A small walking robot's chest has two upright side walls, open above. This part ties them together, carries the neck drive and takes the safety line.

Datum: midway between the walls, on the shoulder axis, level with the walls' top edges; y rearward, z up. Sizes in mm.

- Walls: inner faces at x ±55, from y −28 to 30; 3 mm holes at y −15 and 13.8, z −6.2.
- Neck drive, hung below: vertical shaft at y −15.5; body 25 wide, from y −27 to 18.3, standing 3 above its mounting flanges; M2.5 nuts at x ±15, y −19.7 and 14.3; 1.3 N m.
- Chest shell: 2 mm holes in the front face, y −28, at x ±31, z −6.2.
- Keep clear: shoulder drives below z −11.5; the back panel's flanges beyond x ±51.9, from y 19 to 28.6.
- Two 2 mm cords; either may carry the whole 3.3 kg.
- Ten a year.

The part joins two walls and hangs a drive, so a shallow folded tray does it: 1.5 mm 5052-H32, laser-cut and bent, 109.8 mm wide to slide between the walls.

The drive's flanges bear on the underside and its body comes up through a notch 25.4 mm wide. The notch is open at the front, because the body's nose reaches y −27, where a front bend would be.

Side flanges are 11 mm deep: 6.2 to the screw line and 4.8 more round an M2.5 clinch nut. They end 0.4 mm short of the back panel's flanges. The nuts' 4.2 mm holes lie 1.1 mm from the bend and would be pulled out of round, so they are drilled after folding. A rear lip and two front lips, 9.5 mm deep, stiffen the plate; the front ones take the shell.

Pairs of slots leave strips 4.95 mm wide for the cords. With 32.4 N on a 26 mm strip, 32.4 × 26 / 8 = 105 N mm, or 57 MPa.

CAD program (build123d, mm):

```python
"""Torso top. Origin 102 below the brief's datum."""

from build123d import *

NECK_Y = -15.5
THIN, THICK = 1.5, 2
M25_HOLE = 2.7
CLINCH_HOLE = 4.2
COVER_HOLE = 2  # fixings of the chest shell
PLAY = 0.2  # round a servo case in a cut-out
FIT = 0.1  # at each side of what slides into a folded channel; the channels are folded against a width gauge
CLINCH_EDGE = 4.8  # least from a clinch nut's centre to an edge
BODY_W, BODY_TAIL = 25, 33.8
HOLE_PITCH = 17
HOLE_X = 15
HOLE_FIRST = 4.2
SIDE_ROWS = [HOLE_FIRST - k * HOLE_PITCH for k in range(3)]
TORSO_W, TORSO_H, TORSO_FRONT, TORSO_REAR = 114, 102, -28, 30
TORSO_IN = TORSO_W / 2 - THICK
INSERT_X = TORSO_IN - FIT  # outer faces of the side flanges
FLANGE_SCREW = 6.2
FLANGE_H = FLANGE_SCREW + CLINCH_EDGE  # flanges that carry clinch nuts
LIP_H, LIP_X = 9.5, 49
TOP_SCREWS = [(y, TORSO_H - FLANGE_SCREW) for y in (-15, 13.8)]
TOP_SLOTS = [(23.8, 0, 8.5, 36), (38, -5, 10, 26)]
X = Vector(1, 0, 0)
Y = Vector(0, 1, 0)
Z = Vector(0, 0, 1)
SIDES = (1, -1)


def patch(x0, x1, y0, y1, r=0, mode=Mode.ADD):
    with Locations(((x0 + x1) / 2, (y0 + y1) / 2)):
        RectangleRounded(abs(x1 - x0), abs(y1 - y0), r, mode=mode) if r else Rectangle(abs(x1 - x0), abs(y1 - y0), mode=mode)


def window(x, y, w, h, r=2):
    patch(x - w / 2, x + w / 2, y - h / 2, y + h / 2, r, Mode.SUBTRACT)


def contour(corners, r=0, mode=Mode.ADD):
    """A polygon; a corner (x, y, radius) has its own radius, the others have r."""
    with BuildSketch(mode=Mode.PRIVATE) as shape:
        Polygon(*[c[:2] for c in corners], align=None)
        for x, y, radius in [(*c, r)[:3] for c in corners]:
            if radius:
                fillet(shape.vertices().sort_by_distance((x, y))[0], radius)
    add(shape.sketch, mode=mode)


def both_sides(half):
    """The corners of an outline that is symmetric about x = 0."""
    return [*half, *[(-x, *rest) for x, *rest in reversed(half)]]


def holes(places, d):
    with Locations(*places):
        Circle(d / 2, mode=Mode.SUBTRACT)


def fold(axis_at, out_a, out_b, length, t):
    """A right-angle bend about a point on its axis, between two faces that look to out_a and out_b."""
    with BuildSketch(Plane(axis_at, x_dir=out_a, z_dir=out_a.cross(out_b)), mode=Mode.PRIVATE) as quarter:
        Circle(2 * t)
        Circle(t, mode=Mode.SUBTRACT)
        Rectangle(2 * t, 2 * t, align=Align.MIN, mode=Mode.INTERSECT)
    extrude(quarter.sketch, length / 2, both=True)


def across_x(x):
    """Sketch plane (y, z) at x."""
    return Plane.YZ.offset(x)


def across_y(y):
    """Sketch plane (x, z) at y."""
    return Plane.XZ.offset(-y)


NECK_SCREWS = [(s * HOLE_X, NECK_Y - SIDE_ROWS[k]) for s in SIDES for k in (0, 2)]

t, axis_z = THIN, TORSO_H - 2 * THIN
edge, front, rear = INSERT_X - 2 * t, TORSO_FRONT + 2 * t, TORSO_REAR - 2 * t
first, last, notch, lip = TOP_SCREWS[0][0] - CLINCH_EDGE, TOP_SCREWS[1][0] + CLINCH_EDGE, BODY_W / 2 + PLAY, 19
with BuildPart() as top:
    with BuildSketch(Plane.XY.offset(TORSO_H)):
        contour(both_sides([(notch, NECK_Y + BODY_TAIL + PLAY, 1), (notch, front, 1), (LIP_X, front), (LIP_X, first, 2), (edge, first),
                            (edge, last), (LIP_X, last, 2), (LIP_X, rear)]))
        holes(NECK_SCREWS, M25_HOLE)
        for s in SIDES:
            for x, *slot in TOP_SLOTS:
                window(s * x, *slot, 2.5)
    extrude(amount=-t)
    for s in SIDES:
        with BuildSketch(across_y(TORSO_FRONT)):
            contour([(s * lip, axis_z), (s * lip, TORSO_H - LIP_H, 2), (s * LIP_X, TORSO_H - LIP_H, 2), (s * LIP_X, axis_z)])
            holes([(s * 31, TORSO_H - FLANGE_SCREW)], COVER_HOLE)
        extrude(amount=t, dir=Y)
        fold((s * (lip + LIP_X) / 2, front, axis_z), Z, -Y, LIP_X - lip, t)
        with BuildSketch(across_x(s * INSERT_X)):
            contour([(first, axis_z), (first, TORSO_H - FLANGE_H, 2), (last, TORSO_H - FLANGE_H, 2), (last, axis_z)])
            holes(TOP_SCREWS, CLINCH_HOLE)
        extrude(amount=t, dir=-s * X)
        fold((s * edge, (first + last) / 2, axis_z), Z, s * X, last - first, t)
    with BuildSketch(across_y(TORSO_REAR)):
        contour(both_sides([(LIP_X, axis_z), (LIP_X, TORSO_H - LIP_H, 2)]))
    extrude(amount=t, dir=-Y)
    fold((0, rear, axis_z), Z, Y, 2 * LIP_X, t)

result = top.part
```
